In a torch lifter, a slide runs on two upright columns and pushes a ram down through the bottom. This part closes the bottom, holds the columns and guides the ram. Distances are from the front face of the lifter's back plate and from the centreline.
- Back plate: M5 screws come through it at ±58, 10 mm above its lower end.
- Columns: 16 mm, at ±42, 40 mm out; their ends must be held fast.
- Ram: 30 mm, 73 mm out, in a bronze bush 36 mm outside and 40 mm long. A bellows grips the bush's lower 20 mm.
- A stalled lift presses down with 1,000 N on rubber rings round the columns.
- Sheet cover: inside 136 mm wide and 116.5 mm deep, front corners cut off by 35 mm.
- Spatter and dust from below.
- Yearly need: 200.

Slide and ram only run freely if the bores for columns and ram agree, so all three are milled in one set-up with the outline. The material is 6061-T6, light and quick to cut.

The plate is 134 mm wide and 115 mm deep, with its front corners cut off by 35 mm. It clears the cover by at least 1 mm.

Its thickness follows from the stall. The 1,000 N acts 40 mm out, and the M5 screws sit at mid-height, 10 mm above the lower edge: 1,000 × 40 / 10 = 4,000 N, or 2,000 N a screw. A 10 mm plate would double that. So I take 20 mm, with threads 16 mm deep.

The same 20 mm holds the upper half of the ram's bush and leaves the lower half free for the bellows. A lead-in helps to press the bush in.

Each column passes right through and is clamped by an M6 set screw from the side, so it can be drawn out again.

The part in CadQuery (millimetres):

```python
"""Lifter foot.

Z points up and the lifter's front faces -Y. The back plate's front face is y = -332, the centreline x = 0 and the foot's underside z = 767.
"""

import math
import cadquery as cq

BOTH = (-1, 1)
PITCH = {3: 0.5, 4: 0.7, 5: 0.8, 6: 1, 8: 1.25, 10: 1.5, 12: 1.75, 16: 2}
LEAD_IN = 0.5
LIFTER_HALF = 68
LIFTER_BACK = -332
LIFTER_FRONT = -450
LIFTER_CHAMFER = 35
FOOT_Z = (767, 787)
SHELF_HOLES = [(s * 58, 0) for s in BOTH]
COLUMN_D = 16
COLUMNS = [(s * 42, -372) for s in BOTH]
RAM_Y = -405
RAM_BUSH_D = 36

thickness = FOOT_Z[1] - FOOT_Z[0]
middle = sum(FOOT_Z) / 2


def mirrored(half):
    """Completes an outline that is symmetric about u = 0."""
    return half + [(-u, v) for u, v in reversed(half)]


def tap_drill(size, pitch=None):
    return math.floor(10 * (size - (pitch or PITCH[size])) + 0.55) / 10


# A plate across the lifter, screwed to its back.
half, front = LIFTER_HALF - 1, LIFTER_FRONT + 3
foot = (
    cq.Workplane("XY", origin=(0, 0, FOOT_Z[0]))
    .polyline(mirrored([(half - LIFTER_CHAMFER, front), (half, front + LIFTER_CHAMFER), (half, LIFTER_BACK)]))
    .close()
    .extrude(thickness)
)

# A blind thread; its core hole runs three pitches further.
foot = (
    foot.faces(">Y")
    .workplane(origin=(0, LIFTER_BACK, middle))
    .pushPoints(SHELF_HOLES)
    .cboreHole(tap_drill(5), 5, 16, depth=16 + 3 * PITCH[5])
)

# Column seats, each with a cross hole out to the side
foot = foot.faces(">Z").workplane(origin=(0, 0, FOOT_Z[1])).pushPoints(COLUMNS).hole(COLUMN_D)
x, y = COLUMNS[1]
cross_holes = (
    cq.Workplane("YZ", origin=(x, y, middle))
    .circle(6 / 2)
    .extrude(30)
    .mirror("YZ", union=True)
)
foot = foot.cut(cross_holes)

# A seat with a lead-in at its mouth.
foot = (
    foot.faces(">Z")
    .workplane(origin=(0, RAM_Y, FOOT_Z[1]))
    .cskHole(RAM_BUSH_D, RAM_BUSH_D + 2 * LEAD_IN, 90)
)

result = foot
```
